- First gear of a toy's wheel drive: it passes a small motor's torque to a crown gear at right angles.
- Datum: the motor's front face, and its shaft's axis.
- The shaft is 2.0 mm across, knurled near its tip, and ends 9.5 mm from the face. The motor's nose stands 1.6 mm high.
- The crown gear is nylon, module 0.5, 32 teeth, for a ratio of 4:1. Its axis crosses the shaft's line 13 mm from the face. Its teeth lie 7.7 to 8.6 mm from that axis; their tips are 1.75 mm and their roots 2.8 mm from the shaft's axis.
- The crown gear's middle begins 10.3 mm from the motor's face.
- 8,600 rpm free; 0.003 N m stalled, which happens when a child jams the wheels.
- Greased, inside a closed case. 200,000 a year.

A ratio of 4:1 against 32 teeth asks for 8 teeth. So few would be undercut at the root, so the profile is shifted outward by 0.4 module; the tips then reach 5.2 mm across and clear the crown's roots by 0.2 mm.

The difficulty is the grip. Under the teeth only 0.5 mm of plastic is left round the shaft, and a press fit there would split it in time. The teeth therefore slip on with a 2.02 mm bore, and a plain hub beyond them, about 4.6 mm across, takes the press: 1.97 mm on the knurled end, over about 2.6 mm.

The toothed part runs from 3 to 6.3 mm off the motor's face, which covers the crown's teeth with at least 1 mm to spare on each side. The hub ends flush with the shaft, short of the crown's middle.

Stalled, a tooth carries 0.003 N m / 0.002 m = 1.5 N, which is little for moulded acetal. Acetal also runs well against nylon. The gate sits on the hub's end, away from the teeth.

The model, in CadQuery:

```python
"""Motor pinion."""

import math
import cadquery as cq

BOSS_DRAFT = 1
MODULE, SHIFT, BACKLASH = 0.5, 0.4, 0.1
PINION_TOOTH = (0.78, 1.35)  # addendum and dedendum in modules: long enough to mesh when the shafts' play opens them
MOTOR_TEETH = 8
SHAFT_D = 2
KNURL_PRESS = 1.97
PINION_Y = (3, 6.3)
PINION_HUB_D = 4.6
MOTOR_SHAFT = 9.5


PRESSURE = math.radians(20)


def half_tooth(teeth, shift, r):
    """Half the angle that an involute tooth spans at a radius."""
    involute = lambda a: math.tan(a) - a
    pitch = MODULE * teeth / 2
    thick = MODULE * (math.pi / 2 + 2 * shift * math.tan(PRESSURE)) - BACKLASH / 2
    return thick / (2 * pitch) + involute(PRESSURE) - involute(math.acos(min(pitch * math.cos(PRESSURE) / r, 1)))


def spur(teeth, z0, z1):
    """Involute teeth, the first on +x, shifted out."""
    addendum, dedendum = PINION_TOOTH
    pitch = MODULE * teeth / 2
    root, tip = pitch + MODULE * (SHIFT - dedendum), pitch + MODULE * (SHIFT + addendum)
    start = max(root, pitch * math.cos(PRESSURE))
    middle = (start + tip) / 2

    def point(r, way, k):
        angle = 2 * math.pi * k / teeth + way * half_tooth(teeth, SHIFT, r)
        return r * math.cos(angle), r * math.sin(angle)

    outline = cq.Workplane("XY", origin=(0, 0, z0)).moveTo(*point(root, -1, 0))
    for k in range(teeth):
        if k:
            outline = outline.lineTo(*point(root, -1, k))
        if start > root:
            outline = outline.lineTo(*point(start, -1, k))
        outline = (
            outline.threePointArc(point(middle, -1, k), point(tip, -1, k))
            .lineTo(*point(tip, 1, k))
            .threePointArc(point(middle, 1, k), point(start, 1, k))
        )
        if start > root:
            outline = outline.lineTo(*point(root, 1, k))
    return outline.close().extrude(z1 - z0)


def bore(z0, z1, d):
    """A shaft's hole, with a lead-in at each end."""
    return (
        cq.Workplane("XZ")
        .polyline([(0, z0), (d / 2 + 0.15, z0), (d / 2, z0 + 0.3), (d / 2, z1 - 0.3), (d / 2 + 0.15, z1), (0, z1)])
        .close()
        .revolve(360, (0, 0, 0), (0, 1, 0))
    )


def make_motor_pinion():
    """A plain hub takes the press on the shaft's knurled end; the thin rim under the teeth slips on unstrained."""
    start, hub = PINION_Y
    length = MOTOR_SHAFT - hub
    hub_r = (PINION_HUB_D - 0.1) / 2 + length * math.tan(math.radians(BOSS_DRAFT))
    boss = cq.Workplane("XY", origin=(0, 0, hub)).circle(hub_r).extrude(length, taper=BOSS_DRAFT)
    clearance = cq.Workplane("XY", origin=(0, 0, start)).circle((SHAFT_D + 0.02) / 2).extrude(hub + 0.3 - start)
    return spur(MOTOR_TEETH, start, hub).union(boss).cut(bore(start, MOTOR_SHAFT, KNURL_PRESS)).cut(clearance)


result = make_motor_pinion()
```
